Under the catch basin of a filling machine the customer's supply lines arrive: a feed hose, an air hose and cables. They need something to be tied or hooked to, so that they don't drag on the floor.

Two round studs, 12 mm in diameter, hang from the basin's floor. They are 56 mm apart between centres and end level, 60 mm below it. Each has an M6 thread, 16 mm deep, in its lower end. Your part goes across the two ends.

Allow for 150 N hung anywhere on it, also right at a tip. Ties must find room outside the studs as well as between them. Water drips here, and people reach under, so nothing sharp or sticking out below. One per machine, 60 a year.

A straight bar, 120 mm long and 20 x 28 mm in section, spans both studs and stands out 32 mm past each centre for ties. It is milled from 6061, which bears the drips without a coating and is quick to cut in such a small block.

Two 6.6 mm holes, 56 mm apart, take M6 screws from below. Their 11 mm counterbores are 8 mm deep, so the 6 mm heads lie 2 mm inside. That leaves 20 mm under the heads, and a 30 mm screw then reaches 10 mm into the stud.

With 150 N at a tip, the near stud carries 150 × 88 / 56 = 236 N, little for an M6. The bar sees 4.8 N m at the hole, about 3.5 MPa, so its 28 mm height isn't set by strength. The edges are square, and must be deburred for the hands that reach under.

The part in build123d (millimetres):

```python
"""Hanger bar. The site's supply lines may be hung on it."""

import math
from build123d import *

X, Y, Z = Vector(1, 0, 0), Vector(0, 1, 0), Vector(0, 0, 1)
SIDES = (-1, 1)
CUT = Mode.SUBTRACT
CLEAR = {4: 4.5, 5: 5.5, 6: 6.6, 8: 9, 10: 11, 12: 13.5, 16: 18}  # clearance holes, ISO 273 medium, but 0.5 wider for M16
COUNTERBORE = {5: 10, 6: 11}  # DIN 974


def at(point, way=Z, x=None):
    """The place whose z axis points along way, and whose x axis along x."""
    return Plane(Vector(point), x_dir=x or (Y if abs(Vector(way).X) > 0.9 else X), z_dir=way).location


def outline(points):
    """A face through corners (u, v) or (u, v, radius)."""
    corners, ends = [Vector(p[0], p[1]) for p in points], []
    for k, (p, here) in enumerate(zip(points, corners)):
        if len(p) < 3 or not p[2]:
            ends.append([here])
            continue
        back, ahead = (corners[k - 1] - here).normalized(), (corners[(k + 1) % len(points)] - here).normalized()
        half = math.acos(back.dot(ahead)) / 2
        leg = p[2] / math.tan(half)
        ends.append([here + back * leg, here + (back + ahead).normalized() * (p[2] / math.sin(half) - p[2]), here + ahead * leg])
    edges = []
    for before, this in zip(ends[-1:] + ends, ends):
        if (this[0] - before[-1]).length > 1e-6:
            edges.append(Edge.make_line(before[-1], this[0]))
        if len(this) == 3:
            edges.append(Edge.make_three_point_arc(*this))
    return Face(Wire(edges))


def rect(u0, u1, v0, v1, r=0):
    return [(u0, v0, r), (u1, v0, r), (u1, v1, r), (u0, v1, r)]


def prism(axis, points, a, b, mode=Mode.ADD):
    """An outline extruded from a to b along an axis. Its corners are (y, z) for X, (x, z) for Y and (x, y) for Z."""
    plane, way = {"X": (Plane.YZ, X), "Y": (Plane.XZ, Y), "Z": (Plane.XY, Z)}[axis]
    extrude(Pos(way * min(a, b)) * plane.location * outline(points), abs(b - a), dir=way, mode=mode)


def block(x0, x1, y0, y1, z0, z1, mode=Mode.ADD):
    prism("Z", rect(x0, x1, y0, y1), z0, z1, mode)


def boss(points, way, d, length, mode=Mode.ADD):
    """Round bosses that rise from the points along way."""
    with Locations(*[at(p, way) for p in points]):
        Cylinder(d / 2, length, align=(Align.CENTER, Align.CENTER, Align.MIN), mode=mode)


def drill(points, way, d, depth):
    """Holes that go in at the points along way; tapped holes are drawn at the thread's diameter."""
    boss(points, way, d, depth, CUT)


HANGER_PITCH = 56
HANGER_BAR = (120, 20, 28)

length, deep, high = HANGER_BAR
with BuildPart() as bar:
    block(-length / 2, length / 2, -deep / 2, deep / 2, -high, 0)
    for d, depth in ((CLEAR[6], high), (COUNTERBORE[6], 8)):
        drill([(s * HANGER_PITCH / 2, 0, -high) for s in SIDES], Z, d, depth)

result = bar.part
```
